The owner of a robotic mower sets the cutting height with this dial, which turns 150° either way from the middle and clicks at nine evenly spaced heights, in sun and rain. Heights count from the floor of a round recess in the top panel, 66 mm wide and 3 mm deep; the floor is 2.5 mm thick with a 32.5 mm hole, and a sprung ball, 4.5 mm across, pushes up through it with 14 to 24 N at 26.5 mm radius. The ball's housing has a collar, 9.6 mm across, that stands 0.3 mm above the floor. Nine ticks on the panel round the recess mark the heights. The shaft to be turned ends in a 14 mm round from -12 to -1 with flats 4.2 and 5.2 mm from its axis, the second facing the ball at the middle height, and two 2.9 mm screws, 12.5 mm either side of the axis, come up through a loose 38 mm disc under the floor, which has a 19.4 mm hole, into a grip on top, 58 mm long and alike at both ends. Hand torque reaches 1.5 N m, and 30,000 are made a year.

ASA stands the sun, and moulding gives socket, bearing and click positions in one shot; the top is painted. The plate is 65 mm across and 3 mm thick, and it is drawn 0.5 mm above the recess's floor.

A 32 mm ring under the plate turns in the floor's hole and serves as the bearing. It ends 2.55 mm below the floor's top, so the screws clamp the loose disc to the ring and not to the panel. The dial can then rise by 0.05 mm and sink by 0.5 mm, or by 0.2 mm over the ball's collar. The ball pushes at 26.5 mm radius, outside the disc's edge at 19 mm, so it does not hold the dial level: it tips it by 0.55 mm in 19 + 32.5 = 51.5 mm, or 0.6°, until the plate's far edge rests on the floor with at most 24 × 7.5 / 51.5 = 3.5 N. At a friction of 0.3 that edge drags with 0.03 N m, little beside the hand's 1.5 N m.

The socket for the shaft repeats the two unequal flats, so the dial goes on one way only and its clicks match the heights. Nine conical dimples, 4.5 mm wide and 1.2 mm deep, lie 37.5° apart on the ball's circle. Two posts inside the ring guide the screws.

A groove in the plate's top, 1.5 mm wide and 0.5 mm deep, points to the tick of the height that is set. It runs from the grip's end, at 29 mm radius, out to the plate's edge, on the side of the 5.2 mm flat, which faces the middle tick at the middle height. Without it the owner could read the grip's wrong end, which can stand only 7.5° off a tick five clicks away, and that is 25 mm of cut.

CAD program (CadQuery, mm):

```python
"""Dial. Its axis is z, and the recess's floor, from which the brief counts heights, lies at z = 221. At the middle height the ball is toward -y."""

import math
import cadquery as cq

WALL = 3  # thickness of the plate
DIAL_D = 65
DIAL_FLOOR_Z = 221
SMALL_CLEAR = 3.2
THIN, LEAST = 2.5, 0.55  # thickness of the recess's floor; draft of the socket
DIAL_TURN = 150
DETENTS = 9
DETENT_R = 26.5
DIAL_SPIGOT_Z = (209, 220)
DIAL_HUB_D = 32
GRIP_SCREW_R = 12.5
MARK_R, MARK_W, MARK_DEPTH = 29, 1.5, 0.5  # the pointer, a groove from the grip's end to the plate's edge


def tan(degrees):
    return math.tan(math.radians(degrees))


def peg(d, z0, z1, at=(0, 0), draft=1.0):
    """A round boss or core pin of diameter d at z0, which narrows by its draft toward z1."""
    high = abs(z1 - z0)
    cone = cq.Solid.makeCone(d / 2, d / 2 - high * tan(draft), high, cq.Vector(*at, z0), cq.Vector(0, 0, z1 - z0))
    return cq.Workplane(obj=cone)


def dial_spigot(out, z):
    """A round of 14 with two unequal flats, set out by so much: the dial goes on one way only."""
    r, back, front = 7 + out, 4.2 + out, 5.2 + out
    x_back = math.sqrt(r * r - back * back)
    x_front = math.sqrt(r * r - front * front)
    return (
        cq.Workplane("XY", origin=(0, 0, z))
        .moveTo(x_front, -front)
        .threePointArc((r, 0), (x_back, back))
        .lineTo(-x_back, back)
        .threePointArc((-r, 0), (-x_front, -front))
        .close()
    )


DIAL_UNDER = DIAL_FLOOR_Z + 0.5
RETAINER_Z = DIAL_FLOOR_Z - THIN - 0.05  # end of the ring, where the loose disc seats, 0.05 below the floor's underside
GRIP_PLACES = [(0, way * GRIP_SCREW_R) for way in (1, -1)]

top = DIAL_UNDER + WALL
dial = peg(DIAL_D, DIAL_UNDER, top, draft=3).faces(">Z").edges().chamfer(0.6)

mouth = DIAL_SPIGOT_Z[0] + 1.5
ring = peg(DIAL_HUB_D, DIAL_UNDER + 1, RETAINER_Z).cut(peg(DIAL_HUB_D - 4, RETAINER_Z, DIAL_UNDER + 1))
dial = dial.union(peg(19, DIAL_UNDER + 1, mouth)).union(ring)
for at in GRIP_PLACES:
    dial = dial.union(peg(6.6, DIAL_UNDER + 1, RETAINER_Z, at))

socket = dial_spigot(0.15, mouth).extrude(DIAL_UNDER - mouth, taper=LEAST)
screw_holes = (
    cq.Workplane("XY", origin=(0, 0, RETAINER_Z))
    .pushPoints(GRIP_PLACES)
    .circle(SMALL_CLEAR / 2)
    .extrude(top - RETAINER_Z)
)
dial = dial.cut(socket).cut(screw_holes)

# a dimple for each 5 mm of cut
dimple = cq.Solid.makeCone(2.25, 0.5, 1.2)
dimples = (
    cq.Workplane("XY", origin=(0, 0, DIAL_UNDER))
    .polarArray(DETENT_R, 270 - DIAL_TURN, 2 * DIAL_TURN, DETENTS)
    .eachpoint(lambda loc: dimple.moved(loc), True)
)
for step in dimples.vals():
    dial = dial.cut(cq.Workplane(obj=step))

# points to the panel's ticks
mark_high = MARK_DEPTH + 1
mark_spread = 2 * mark_high * tan(3)
mark = (
    cq.Workplane("XY", origin=(0, -MARK_R - 2, top - MARK_DEPTH))
    .rect(MARK_W, 4)
    .workplane(offset=mark_high)
    .rect(MARK_W + mark_spread, 4 + mark_spread)
    .loft()
)

result = dial.cut(mark)
```
